A forearm support holds a printed hand plate through this piece. Take the support's M5 screw as the datum, x forward, with z = 0 on the plate's raised tab. The support sits on top, located by 2.5 mm dowels at x = -5 and 5. The plate is narrow and weak here, and is 103 mm wide at x = 54. It offers a groove 8.4 mm wide with its floor at z = -7, and with round ends centred at x = -9.5 and 54, and M3 screws from below at x = -9.5, 9.5 and 54. Ahead of the tab, moving drives leave 10 mm of width, up to z = 1. A patient leaning on the hand presses down with 50 N at x = 106. Thirty are needed a year.

The moment has to pass the weak tab in metal. A head of 27 × 15 × 5 mm takes the support's screw and dowels, and a keel 8 mm wide and 7 mm deep runs from it along the groove to the screw at x = 54, where the plate is wide.

The keel works hardest just ahead of the head: 50 N × 92 mm over 8 × 7² / 6 = 65 mm³ gives 71 MPa, under a third of the yield of 6061-T6. Printed plastic of that section would be past its strength.

It is milled from one block. The round ends of head and keel suit an end mill, and 0.2 mm of play each side lets the keel drop into the printed groove. The M3 threads run through the full depth, 12 mm under the head and 7 mm in the keel, so the screws from below need no nuts.

The part in FreeCAD (millimetres):

```python
"""Wrist mount. The forearm support is bolted to its head, between two dowels.

The part's origin is the M5 screw, on the tab. MOUNT_X, TONGUE_SCREW_X, KEEL and MOUNT_HOLES are measured from
the hand plate's own origin, 18 mm ahead of that screw.
"""

import FreeCAD as App
import Part
from FreeCAD import Vector

M3 = 3
MOUNT_X = -18
MOUNT_L = 27
MOUNT_W = 15
MOUNT_T = 5
MOUNT_SCREWS, MOUNT_DOWELS, MOUNT_THREAD, MOUNT_DOWEL_D, MOUNT_EDGE = 19, 10, 5, 2.5, 0.3
KEEL_W = 8
KEEL_H = 7
TONGUE_SCREW_X = 36
KEEL = (MOUNT_X - MOUNT_SCREWS / 2, TONGUE_SCREW_X)  # the centres of its round ends
MOUNT_HOLES = [(MOUNT_X + side * MOUNT_SCREWS / 2, 0) for side in (-1, 1)]


def slot(x1, x2, width, z, height):
    """A bar with round ends centred on x1 and x2, from z up."""
    r = width / 2
    a, b = Vector(x1, -r, z), Vector(x2, -r, z)
    c, d = Vector(x2, r, z), Vector(x1, r, z)
    outline = Part.Wire([
        Part.LineSegment(a, b).toShape(),
        Part.Arc(b, Vector(x2 + r, 0, z), c).toShape(),
        Part.LineSegment(c, d).toShape(),
        Part.Arc(d, Vector(x1 - r, 0, z), a).toShape(),
    ])
    return Part.Face(outline).extrude(Vector(0, 0, height))


def edges_at(shape, z):
    return [e for e in shape.Edges if abs(e.CenterOfMass.z - z) < 1e-4]


def hole(x, y, diameter):
    return Part.makeCylinder(diameter / 2, KEEL_H + MOUNT_T + 2, Vector(x, y, -KEEL_H - 1))


rear, tip = (x - MOUNT_X for x in KEEL)
end = (MOUNT_L - MOUNT_W) / 2
mount = slot(-end, end, MOUNT_W, 0, MOUNT_T)
mount = mount.makeChamfer(MOUNT_EDGE, edges_at(mount, MOUNT_T))

# keel and tongue
keel = slot(rear, tip, KEEL_W, -KEEL_H, KEEL_H)
keel = keel.makeChamfer(MOUNT_EDGE, edges_at(keel, -KEEL_H))
mount = mount.fuse(keel)

holes = [hole(0, 0, MOUNT_THREAD)]
holes += [hole(side * MOUNT_DOWELS / 2, 0, MOUNT_DOWEL_D) for side in (-1, 1)]
holes += [hole(x, y, M3) for x, y in [(x - MOUNT_X, y) for x, y in MOUNT_HOLES] + [(tip, 0)]]

result = mount.cut(holes)
Part.show(result)
```
